Each slip-ring brush in a wind turbine sits in a tubular brass holder. This part closes the holder's outer end, backs the brush's spring and carries its current out to a cable.

The holder ends in an M22 x 1 outside thread. The spring presses a contact plate, 11.5 x 17.5 x 0.6 mm with its corners rounded to 1 mm, against the cap from inside. Outside, a ring lug 1 to 1.2 mm thick and a 1.2 mm spring washer are held by an M5 x 8 screw, which must not touch that plate.

Four holders stand in a row, 38 mm apart. Neighbours differ by up to 520 V, so keep at least 5.5 mm of air between them however far each cap is turned. The current is 7.2 A at full power; with the brake on it is up to 28 A for some 3 s, then up to 9.8 A for as long as a storm lasts. A fitter changes brushes with an ordinary spanner. Four per turbine makes 1,200 a year.

Brass C360 conducts well, cuts cleanly and suits a brass thread. The caps are sawn from 27 mm hexagon bar, so the spanner flats come free, and the rest is done on a lathe.

The bar size is a compromise. It must leave a wall round the M22 thread, which here is 2.5 mm at the flats. Across its corners it measures about 31.2 mm, so two neighbours turned corner to corner still have 6.8 mm of air between them. A 27 mm ring spanner fits in there once the lug is off; an open jaw, some 15 mm wide beside each flat, doesn't.

One side has an 8 mm deep threaded recess. A 2 mm relief at its bottom lets the thread run out, so the cap can screw right home. The contact plate's corners fit inside the recess.

The end wall is also 8 mm thick, with an M5 thread through it. After lug and washer the screw enters at least 5.6 mm, enough to clamp a small lug, and stops at least 2.2 mm short of the contact plate. The lug's ring bears on some 56 mm2 of the cap, which makes a light 0.2 A/mm2 at 9.8 A, and 0.5 A/mm2 for the few seconds at 28 A.

The part in CadQuery (millimetres):

```python
"""Brush cap."""

import math
import cadquery as cq

HOLDER_D = 22
BRUSH_CAP_HEX = 27
BRUSH_CAP_T = 8
PITCH = {4: 0.7, 5: 0.8, 6: 1, 8: 1.25, 10: 1.5, 12: 1.75, 16: 2, 20: 2.5, 24: 3, 30: 3.5, 22: 1, 25: 1.5, 45: 1.5, 70: 2}  # the last four are fine
RELIEF = {1: (0.8, 2), 1.5: (1.2, 3), 2: (1.5, 4), 2.5: (1.8, 5), 3.5: (2.5, 7)}  # depth and width, by pitch


def half_section(points):
    """Half the section of a round piece, as (radius, z)."""
    return cq.Workplane("XZ").polyline(points).close()


def hexagon(flats, height):
    r, edge = flats / 2, 0.062 * flats
    turned = half_section(
        [(0, 0), (0.98 * r, 0), (1.16 * r, edge), (1.16 * r, height - edge), (0.98 * r, height), (0, height)]
    ).revolve(360, (0, 0, 0), (0, 1, 0))
    return cq.Workplane("XY").polygon(6, flats / math.cos(math.pi / 6)).extrude(height).intersect(turned)


result = (
    hexagon(BRUSH_CAP_HEX, 2 * BRUSH_CAP_T)
    .translate((0, 0, -BRUSH_CAP_T))
    .cut(cq.Workplane("XY").circle(HOLDER_D / 2).extrude(-BRUSH_CAP_T))  # M22 x 1
    .cut(cq.Workplane("XY").circle(HOLDER_D / 2 + 0.2).extrude(-RELIEF[PITCH[HOLDER_D]][1]))
    .cut(cq.Workplane("XY").circle(5 / 2).extrude(BRUSH_CAP_T))  # M5 terminal
)
```
